- Job: carries one driven wheel of a 340 kg, six-wheeled robot and passes the gearmotor's torque to it. 72 a year.
- Datum: the wheel unit's mounting face, z = 0, z outward.
- Gearmotor shaft: 25 mm, ends at z = 126, with an 8 mm DIN 6885 key from 88 to 125.
- Two taper roller bearings 40 x 68 x 19, back to back, inner rings at z = 93 to 112 and 114.5 to 133.5. A KM8 locknut with locking insert (M40x1.5, 9 wide) clamps them from the inner end; a 2.5 mm shim pack between the inner rings sets their preload.
- Lip seal for a 50 mm shaft at z = 141 to 149.
- Wheel disc: 8 mm thick, seated at z = 166, bore 40, six M8 on a 64 mm circle. A 33 mm cap closes the outer end.
- Loads: 60 N m, 120 peak; 1.8 kN upward at z = 114; 2 kN sideways at the tread, radius 210.
- Mud, water, frost.

The sideways force is the hard case: 2 kN x 0.21 m = 420 N m. It bends the hub most just inside the outer bearing's shoulder, where 40 mm outside meets the 33 mm bore: 125 MPa. With a keyway and a thread as well, that calls for 42CrMo4, turned from quenched and tempered bar.

The shoulder's inner corner at z = 133.5 lies just where the turning hub bends most, and if it were sharp, a crack would start there. The corner therefore has a radius of 0.8 mm, which clears the bearing ring's 1 mm chamfer. The stress in it is about 2.3 x 125 = 290 MPa, which 42CrMo4 bears when quenched and tempered.

The hub is zinc plated only from z = 150 outward, where mud reaches it; the rest is masked. At 8 microns a side, zinc would add 0.016 mm to the bearing seat, more than the whole 0.011 mm that k5 allows, and in mud the seal's lip would soon wear through it. Bearing seat and seal land are ground instead, the land without feed marks. Under the lip, from z = 140 to 148, the land is induction hardened to 55 HRC, well clear of the shoulder's corner. Grease packed into the seal's outer side keeps the bare land there from rusting.

The outside steps up from the inner end to the flange: thread 40, bearing seat 40, seal land 50, flange 84. The hub thus goes in from outside, and the outer bearing's inner ring stops on the 50 mm shoulder.

At 120 N m the key presses with 9.6 kN on about 37 x 2.9 mm, or 90 MPa. The keyway runs out into the 33 mm bore at z = 130, so it can be broached right through. Its corners leave 2.5 mm of wall at the thread's relief, the thinnest place.

The flange is 12 mm thick and takes the six M8 threads. An 8 mm long spigot centres the wheel, so the screws only clamp.

CAD program (build123d, mm):

```python
"""Wheel hub."""

import functools
import math
from build123d import *

def circle_of(count, radius, start=0, centre=(0, 0)):
    """Spots evenly spaced on a circle."""
    return [polar(radius, start + 360 * k / count, centre) for k in range(count)]


def polar(radius, angle, centre=(0, 0)):
    return (centre[0] + radius * math.cos(math.radians(angle)), centre[1] + radius * math.sin(math.radians(angle)))


TIGHT = 0.01  # on the radius; stands for the press fit of the bearing seat, which is made to 40 k5 (+0.002 to +0.013 on the diameter)
HUB_END = 82
HUB_BEARING_AT = 93
HUB_FACE = 166
DISC = 8
CONE = 19
HUB_CLIP = 2.5
HUB_CLIP_AT = HUB_BEARING_AT + CONE
HUB_SHOULDER = HUB_CLIP_AT + HUB_CLIP + CONE
HUB_CORNER = 0.8  # radius at the foot of the shoulder, where the hub bends most; clears the bearing ring's chamfer of 1
HUB_BOLTS = circle_of(6, 32, 30)
HUB_KEYWAY = (12.5, 8, 3.3, HUB_END, 130)
WAYS = {"+X": (1, 0, 0), "-X": (-1, 0, 0), "+Y": (0, 1, 0), "-Y": (0, -1, 0), "+Z": (0, 0, 1), "-Z": (0, 0, -1)}
PITCH = {3: 0.5, 4: 0.7, 5: 0.8, 6: 1, 8: 1.25, 10: 1.5, 16: 1.5, 20: 1.5}
DOWN = (Align.CENTER, Align.CENTER, Align.MAX)
CUT = Mode.SUBTRACT


def on(face, level, spots=((0, 0),)):
    """Places on a face that looks along an axis; spots give the two other coordinates, in the order x, y, z."""
    k = "XYZ".index(face[1])
    return [Location(Plane((*spot[:k], level, *spot[k:]), x_dir=(0, 1, 0) if k == 0 else (1, 0, 0), z_dir=WAYS[face])) for spot in spots]


def chained(arcs):
    """A face from arcs (start, middle, end) or corners (one point), joined by straight lines."""
    with BuildSketch(mode=Mode.PRIVATE) as sketch:
        with BuildLine():
            for arc, following in zip(arcs, arcs[1:] + arcs[:1]):
                if len(arc) == 3:
                    ThreePointArc(*arc)
                if (Vector(arc[-1]) - Vector(following[0])).length > 1e-6:
                    Line(arc[-1], following[0])
        make_face()
    return sketch.sketch


def outline(*corners):
    """A polygon through corners (a, b) or (a, b, radius)."""
    points, arcs = [Vector(c[:2]) for c in corners], []
    for k, (corner, here) in enumerate(zip(corners, points)):
        if len(corner) == 2 or not corner[2]:
            arcs.append((here,))
            continue
        back, ahead = (points[k - 1] - here).normalized(), (points[(k + 1) % len(points)] - here).normalized()
        half = math.acos(back.dot(ahead)) / 2
        run, rise = corner[2] / math.tan(half), corner[2] / math.sin(half) - corner[2]
        arcs.append((here + back * run, here + (back + ahead).normalized() * rise, here + ahead * run))
    return chained(arcs)


def panel(a0, a1, b0, b1, radius=0):
    return outline((a0, b0, radius), (a1, b0, radius), (a1, b1, radius), (a0, b1, radius))


def slab(sketch, start, end, axis="Z", mode=Mode.ADD):
    """Extrudes a sketch along an axis; it is drawn in the two other coordinates, in the order x, y, z."""
    plane = {"X": Plane.YZ.offset(start), "Y": Plane.XZ.offset(-start), "Z": Plane.XY.offset(start)}[axis]
    extrude(plane * sketch, amount=end - start, dir=WAYS["+" + axis], mode=mode)


def turned(*corners, place=Location(), mode=Mode.ADD):
    """Revolves corners (radius, z) or (radius, z, chamfer) about z."""
    points = []
    for k, corner in enumerate(corners):
        here = Vector(corner[:2])
        others = [Vector(corners[k - 1][:2]), Vector(corners[(k + 1) % len(corners)][:2])]
        points += [(here + (other - here).normalized() * corner[2],) for other in others] if len(corner) == 3 else [(here,)]
    revolve(place * (Plane.XZ * chained(points)), Axis.Z.located(place), mode=mode)


def holes(places, diameter, depth):
    with Locations(*places):
        Cylinder(diameter / 2, depth, align=DOWN, mode=CUT)


def key_bar(radius, width, proud, start, end, mode=Mode.ADD):
    """A DIN 6885 key on +x of a shaft, or its keyway in a hub."""
    slab(panel(0, radius + proud, -width / 2, width / 2), start, end, mode=mode)


def threads(places, size, depth, male=False, pitch=None):
    return [{"male": male, "d": size, "pitch": pitch or PITCH[size], "from": tuple(p.position), "to": tuple((p * Pos(0, 0, -depth)).position)} for p in places]


PIECES = {}
ALLOY = "alloy steel 42CrMo4"
ZINC = "zinc steel"  # from z = 150 outward only; the bearing seat and the seal land are ground and stay bare


def listed(function, **words):
    PIECES[function.__name__.removeprefix("make_").replace("_", " ").capitalize()] = words
    return functools.cache(function)


def made(material, finish, **words):
    return lambda function: listed(function, folder=function.__name__.removeprefix("make_"), material=material, finish=finish, **words)


HUB_THREAD = (40, 1.5, HUB_END, HUB_BEARING_AT)


@made(ALLOY, ZINC, threads=threads(on("+Z", HUB_THREAD[3]), 40, HUB_BEARING_AT - HUB_END, True, 1.5))
def make_wheel_hub():
    with BuildPart() as part:
        turned((12.5, HUB_END, 0.5), (20, HUB_END, 1), (20, HUB_BEARING_AT), (18.8, HUB_BEARING_AT), (18.8, HUB_BEARING_AT + 3), (20 + TIGHT, HUB_BEARING_AT + 3), (20 + TIGHT, HUB_SHOULDER), (25, HUB_SHOULDER, 1),
               (25, HUB_FACE - 12), (42, HUB_FACE - 12), (42, HUB_FACE, 0.5), (19.98, HUB_FACE), (19.98, HUB_FACE + DISC, 0.5), (16.5, HUB_FACE + DISC, 0.5), (16.5, 130), (12.5, 130))
        shoulder_edges = part.edges().filter_by(GeomType.CIRCLE).filter_by_position(Axis.Z, HUB_SHOULDER - 0.1, HUB_SHOULDER + 0.1)
        fillet(shoulder_edges.sort_by(SortBy.RADIUS)[0], HUB_CORNER)  # the inner one, on the bearing seat
        key_bar(*HUB_KEYWAY, CUT)
        holes(on("+Z", HUB_FACE, HUB_BOLTS), 8, 12)
    return part.part


result = make_wheel_hub()
```
